The gun of a toy tank needs a housing that lies on the hull's deck, hides the wiring and carries the muzzle. Measure x forward from the rear deck hole and heights from the deck.

- Deck: 37.6 mm wide between walls that lean outward; it ends at x = 23, where a deeper well for the muzzle begins, and a tower stands behind x = −13.9. Screw holes at x = 0 and 18, each in a ring 4.2 mm inside and 1.2 mm high.
- Muzzle: starts at x = 43.7; a flat tongue on its top, 7.8 mm wide at the tip, reaches back to x = 38.4. Its two screws, 2 mm, lie at y = ±5.6, 4 mm up, and are driven from behind. They also clamp a lamp plate whose rear face is at x = 33.6.
- Lamps at y = ±10.9, 0.9 mm up, must show through a clear pane on each side.
- Top cover: its front boss, 4 mm across, lands at x = −8, 10.1 mm up. Its edge rises from 10.5 mm up at x = 12 to 14.7 at x = −6, and nobody may see in under it.
- Carries a toy sight.
- 10 N down on the muzzle at x = 48.
- 100,000 a year.

The housing is an arched shell, 57 mm long and 35 mm wide, open below so that one core forms the inside and reaches up into the sight. ABS with a 1.4 mm wall suits that.

Two 4 mm bosses hang from the roof into the deck's rings and take screws from below. The shell's foot stays 0.2 mm clear, so the bosses alone set the height. Pushing the muzzle down with 10 N levers about the front boss and pulls on the rear screw with 10 × 30 / 18 = 17 N, which is light for a 2 mm tapping screw. Gussets, 8 mm long, brace both bosses.

A 1.2 mm bulkhead just behind the lamp plate takes the muzzle screws' heads. A slot in the roof's front end takes the muzzle's tongue. Openings in the flanks have a sunk frame for the panes. On the roof a ring places the cover's boss, and two thin fins follow the cover's edge and close the view underneath.

The part in build123d (millimetres):

```python
"""Barrel. x runs forward from the deck's rear hole; the deck lies at z = 47."""

import math
from build123d import *

DRAFT = 0.7  # degrees, on ribs, bosses and cores
WALL = 1.4  # small mouldings
LEAD_IN = 0.3  # chamfer of pegs, spigots and bores
SCREW_D = 2
PILOT_D = 1.6
CLEAR_D = 2.3
BOSS_D = 4
GUN_BED = 47
COLLAR_OUTER_D, COLLAR_H = 6.6, 1.2  # rings that place the barrel's and the cover's bosses
BARREL_REAR = -13.6
BARREL_FRONT = 43.6
BARREL_FOOT = 47.2
BARREL_SECTION = [(17.6, BARREL_FOOT), (12.9, 53.4), (7, 57.1)]
BARREL_TOP = BARREL_SECTION[2][1]
FIN_Y, FIN_TOP = (7.6, 8.8), [(BARREL_REAR, 63), (-6, 61.6), (8, 58.9), (12, 57)]
SIGHT, SIGHT_TAIL, SIGHT_ARCH = (31.8, 38, 4.5, 63.3), (22, 3.9, 61.7), (1.5, 60.8)
WINDOW = [(22.2, 14.9), (27, 10.5), (40.6, 10.9), (40.6, 14.3)]
WINDOW_FRAME = 0.6
WINDOW_SUNK = 0.3
BARREL_SCREWS = [(0, 0), (18, 0)]
GUSSET = 4  # of the barrel's bosses
MUZZLE_TONGUE = (3.9, 6.4)
TUBE_PLATE = 33.6
GUN_SCREW = (5.6, 51)
COVER_FRONT_SCREW = (-8, 0)


def across(half):
    """The outline that is symmetric about its first axis."""
    return [*half, *[(a, -b) for a, b in reversed(half) if b]]


def upright(half):
    """The outline that is symmetric about its second axis."""
    return [*half, *[(-a, b) for a, b in reversed(half) if a]]


def oblong(x0, x1, y0, y1):
    return [(x0, y0), (x1, y0), (x1, y1), (x0, y1)]


def grown(points, by):
    """The polygon with every side moved outward."""
    sides = [(Vector(*b) - Vector(*a)).normalized() for a, b in zip(points, [*points[1:], points[0]])]
    way = math.copysign(1, sum(a[0] * b[1] - b[0] * a[1] for a, b in zip(points, [*points[1:], points[0]])))
    normals = [Vector(s.Y, -s.X) * way for s in sides]
    moves = [(m + n) * (by / (1 + m.dot(n))) for m, n in zip([normals[-1], *normals], normals)]
    return [(p[0] + m.X, p[1] + m.Y) for p, m in zip(points, moves)]


def loop(points, height, plane=Plane.XY, r=0):
    wire = Wire.make_polygon([(a, b, 0) for a, b in points])
    return plane.offset(height) * (wire.fillet_2d(r, wire.vertices()) if r else wire)


def slope(length, draft=DRAFT):
    return abs(length) * math.tan(math.radians(draft))


def tapered(points, root, tip, plane=Plane.XY, r=0, draft=DRAFT):
    """A drafted prism that has this outline at its tip and grows toward its root."""
    more = slope(tip - root, draft)
    return Solid.make_loft([loop(grown(points, more), root, plane, r and r + more), loop(points, tip, plane, r)], ruled=True)


def standing(at, root, tip, plane):
    return Plane(plane.from_local_coords((*at, root)), z_dir=plane.z_dir * math.copysign(1, tip - root))


def post(at, d, root, tip, plane=Plane.XY, draft=DRAFT):
    """A drafted boss or core pin, d across at its tip."""
    base = standing(at, root, tip, plane)
    if not draft:
        return Solid.make_cylinder(d / 2, abs(tip - root), base)
    return Solid.make_cone(d / 2 + slope(tip - root, draft), d / 2, abs(tip - root), base)


def peg(at, d, root, tip, plane=Plane.XY, draft=DRAFT):
    """A post with a lead-in at its tip."""
    r, high = d / 2, abs(tip - root)
    return standing(at, root, tip, plane) * turned([(0, 0), (r + slope(high, draft), 0), (r + slope(LEAD_IN, draft), high - LEAD_IN), (r - LEAD_IN, high), (0, high)])


def bore(at, d, mouth, end, plane=Plane.XY, draft=DRAFT):
    """A hole, d across at its end, with a lead-in at its mouth."""
    deep = abs(end - mouth)
    throat = d / 2 + slope(deep - LEAD_IN, draft)
    return standing(at, mouth, end, plane) * turned([(0, -0.05), (throat + LEAD_IN + 0.05, -0.05), (throat, LEAD_IN), (d / 2, deep), (0, deep)])


def pilot(at, mouth, depth, plane=Plane.XY):
    """The hole for a tapping screw, which has its size where the thread bites; depth is signed."""
    return bore(at, PILOT_D - 2 * slope(abs(depth) - SCREW_D, 0.55), mouth, mouth + depth, plane, 0.55)


def collar(at, floor):
    """A ring that a boss drops into."""
    return post(at, COLLAR_OUTER_D, floor - 0.3, floor + COLLAR_H, draft=2).cut(bore(at, BOSS_D + 0.2, floor + COLLAR_H, floor, draft=2))


def slab(profile, half=60):
    """A side profile (x, z) that runs right across the tank."""
    return Solid.extrude(Face(loop(profile, -half, Plane.XZ)), (0, -2 * half, 0))


def turned(profile):
    """A body of revolution about z from its (radius, height) outline."""
    return Solid.revolve(Face(loop(profile, 0, Plane.XZ)), 360, Axis.Z)


def barrel_body(wall=0, rear=BARREL_REAR, front=BARREL_FRONT):
    """The barrel's section, moved in by the wall and run along x; a room reaches below the foot."""
    flank = Edge.make_three_point_arc(*BARREL_SECTION)
    centre, r = flank.arc_center, flank.radius - wall
    foot, top = BARREL_FOOT - 2 * (wall > 0), BARREL_TOP - wall
    low, middle, high = [(centre.X + math.sqrt(r * r - (z - centre.Y) ** 2), z) for z in (foot, (foot + top) / 2, top)]
    left = Edge.make_three_point_arc(low, middle, high)
    edges = [left, left.mirror(Plane.YZ), *[Edge.make_line(p, (-p[0], p[1])) for p in (low, high)]]
    return Solid.extrude(Plane.YZ.offset(rear) * Face(Wire(edges)), (front - rear, 0, 0))


def window_prism(more, side=1):
    return tapered(grown([(x, side * y) for x, y in WINDOW], more), 44, 60, r=max(0.6 + more, 0.3), draft=0)


def sight_hollows():
    """What the core forms in the sight: its room, its arched eye and the slot in its tail."""
    rear, front, half, top = SIGHT
    eye, eye_top = SIGHT_ARCH
    arch = [(eye + 0.2, 54), (eye, eye_top - 1.2), (eye * 0.6, eye_top - 0.3), (0, eye_top)]
    return [tapered(oblong(TUBE_PLATE + 0.5, front - 1.6, -1.7, 1.7), 54, top - WALL, draft=3),
            Solid.extrude(Face(loop(upright(arch), front - 2.5, Plane.YZ)), (4, 0, 0)) & slab([(rear, 53), (front + 0.5, 53), (front - 0.2, top), (rear, top)]),
            tapered(oblong(SIGHT_TAIL[0] + 2.5, rear - 0.2, -0.7, 0.7), 54, SIGHT_TAIL[2] - 1.5, draft=5)]


def muzzle_tongue():
    """The strip that keys the muzzle into the barrel's top."""
    return across([(SIGHT[1] + 0.4, MUZZLE_TONGUE[0]), (BARREL_FRONT + 0.5, MUZZLE_TONGUE[1])])


rear, front, half, top = SIGHT
tail_x, tail_half, tail_top = SIGHT_TAIL
with BuildPart() as barrel:
    add(barrel_body())
    for s in (-1, 1):  # fins that close the gap under the cover
        add(tapered(oblong(BARREL_REAR + 0.3, FIN_TOP[-1][0], s * FIN_Y[0], s * FIN_Y[1]), 54, 64, draft=1) & slab([(BARREL_REAR - 1, 50), (BARREL_REAR - 1, FIN_TOP[0][1]), *FIN_TOP, (FIN_TOP[-1][0], 50)]))
    with BuildPart() as sight:
        add(Solid.make_loft([loop(oblong(rear - 0.3, front + 0.2, -half - 0.2, half + 0.2), BARREL_TOP - 1), loop(oblong(rear, front - 0.2, -3.5, 3.5), top - 1.5), loop(oblong(rear + 0.1, front - 0.3, -2.1, 2.1), top)], ruled=True))
        fillet([e for e in sight.edges() if e.center().Z > BARREL_TOP], 0.5)
    add(Solid.make_loft([loop(oblong(tail_x - 0.5, rear + 1, -tail_half, tail_half), BARREL_TOP - 1, r=0.8), loop(oblong(tail_x, rear + 1, -2.5, 2.5), tail_top - 0.9, r=0.8), loop(oblong(tail_x + 0.4, rear + 1, -1.4, 1.4), tail_top, r=0.8)], ruled=True))
    add(barrel_body(WALL, BARREL_REAR - 1, BARREL_FRONT + 1), mode=Mode.SUBTRACT)
    add([peg(at, BOSS_D, BARREL_TOP - 1, GUN_BED) for at in BARREL_SCREWS])
    add(collar(COVER_FRONT_SCREW, BARREL_TOP))
    add([tapered(oblong(x - GUSSET, x + GUSSET, -0.5, 0.5), BARREL_TOP - 1, GUN_BED + COLLAR_H + 0.3) for x, _ in BARREL_SCREWS])
    add(tapered(oblong(TUBE_PLATE - 1.3, TUBE_PLATE - 0.1, -8.3, 8.3), BARREL_TOP - 1.2, BARREL_FOOT + 0.4))  # bulkhead that the muzzle is screwed to
    with BuildSketch(Plane.YZ.offset(TUBE_PLATE - 2)):
        with Locations(*[(s * GUN_SCREW[0], GUN_SCREW[1] - 3) for s in (-1, 1)]):
            SlotCenterToCenter(6, CLEAR_D, rotation=90)
    extrude(amount=3, mode=Mode.SUBTRACT)
    add(sight_hollows(), mode=Mode.SUBTRACT)
    add(tapered(grown(muzzle_tongue(), 0.15), 50, 60, draft=0) & Solid.make_box(20, 20, 8, Plane((front - 0.2, -10, BARREL_TOP - 7.9))), mode=Mode.SUBTRACT)
    add([window_prism(WINDOW_FRAME, s).cut(barrel_body(WINDOW_SUNK)) for s in (-1, 1)], mode=Mode.SUBTRACT)
    add([window_prism(0, s) for s in (-1, 1)], mode=Mode.SUBTRACT)
    add([pilot(at, GUN_BED, 7.5) for at in BARREL_SCREWS], mode=Mode.SUBTRACT)
    add(post(COVER_FRONT_SCREW, CLEAR_D, 54, 59, draft=0), mode=Mode.SUBTRACT)

result = barrel.part
```
